At each wing tip of a small foam aircraft, an upright plate must come off for replacement with a screwdriver, and this part is what it fastens to inside the foam. The plate is 4 mm thick with a soft core that crushes under a tightened screw, and has two 6.5 mm holes 58 mm apart on a level line; taking the tip face and the midpoint between the holes as datum, the foam there is about 20 mm thick. At 20 m/s the air pushes the plate sideways with about 2 N, some 20 mm above the holes, and landings add knocks in grass and dust; production needs 600 a year.

Screws must pull tight without squeezing the plate's core. Two 6 mm spigots therefore stand out exactly 4 mm, the plate's thickness, and pass through its holes with 0.25 mm of play all round. A washer on the outside closes on the spigot's end, and the plate is held but not crushed.

The body is 70 mm long, 11 deep and 8 high, and is glued into the foam. At the middle its height is less than half of the tip's thickness. The middle is open, 48 x 7 mm, which saves about 2.7 g. The foam's pocket is a plain one and nothing in it reaches into the opening, so this costs the glue about 3.3 cm² of the top face; it lies on the back, the ends and the rest of the top.

The solid 11 mm ends back the spigots. A 2.3 mm pilot runs right through each for a 2.9 mm tapping screw, with a small cone to start it. PA12 takes such threads well, and powder printing makes the shape without a tool.

The model, in CadQuery:

```python
"""Tip mount. Two spigots pass through the winglet, so that the screws tighten on nylon and do not crush its core"""

import math

import cadquery as cq

TIP_MOUNT = (11, 70, 8)
TIP_SCREWS = 58
SPIGOT_D = 6
WINGLET_T = 4

deep, long, high = TIP_MOUNT
csk_angle = 2 * math.degrees(math.atan((1.6 - 1.15) / 0.5))

result = (
    cq.Workplane("XY")
    .center(-deep / 2, 0)
    .rect(deep, long)
    .rect(deep - 4, TIP_SCREWS - 10)
    .extrude(high / 2, both=True)
    .edges("|Z")
    .fillet(2)
    .copyWorkplane(cq.Workplane("YZ"))
    .rarray(TIP_SCREWS, 1, 2, 1)
    .circle(SPIGOT_D / 2)
    .extrude(WINGLET_T)
    .copyWorkplane(cq.Workplane("YZ", origin=(WINGLET_T, 0, 0)))
    .rarray(TIP_SCREWS, 1, 2, 1)
    .cskHole(2 * 1.15, 2 * 1.6, csk_angle)
)
```
